A two-speed hoist motor has two windings, one above the other, in each of its 24 slots. Only one is fed at a time, at 400 V, so they must be insulated from each other inside the slot. Please design the piece that does this; at 2,000 motors a year we need 48,000.

The core is 76 mm long. The outer winding goes in first. The separator is then pushed in from one end of the core, and the inner winding is laid on it. Its face toward the motor's axis lies 35.4 mm from that axis. There the slot, between its paper linings, is 5.54 mm wide; it gets wider outward. The linings stand 2.5 mm out of the core at both ends, and the coils start to spread 3 mm from it.

It has up to 0.5 mm of the slot's depth. The windings may reach 140 °C and are impregnated with varnish.

This piece parts two windings along the whole slot, so its edges matter as much as its thickness. I make it 5.5 mm wide where the lined slot measures 5.54 mm. It then reaches from lining to lining, and no wire can slip past it to the other winding.

It is a flat strip of aramid paper, which stands 140 °C and takes up varnish, cut from sheet on a steel-rule die. I use the full 0.5 mm of thickness: the strip is pushed in lengthways over finished coils, and a thin one would buckle. One end has its corners cut off by 1 mm, so that it finds its way between the linings.

The length is 81 mm. That is the core's 76 mm and 2.5 mm beyond each end, level with the linings, so the windings stay apart until they have left the core. It also stops short of the place where the coils spread.

The part in OpenSCAD (millimetres):

```openscad
// Slot separator.

$fn = 96;

STACK_L = 76;
LINER_CUFF = 2.5;
SLOT_STRIP_T = 0.5;
SLOT_SEPARATOR = [35.4, 5.5];

width = SLOT_SEPARATOR[1];
chamfer = 1;

linear_extrude(SLOT_STRIP_T)
    polygon([
        [-LINER_CUFF + chamfer, -width / 2],
        [STACK_L + LINER_CUFF, -width / 2],
        [STACK_L + LINER_CUFF, width / 2],
        [-LINER_CUFF + chamfer, width / 2],
        [-LINER_CUFF, width / 2 - chamfer],
        [-LINER_CUFF, -width / 2 + chamfer]
    ]);
```
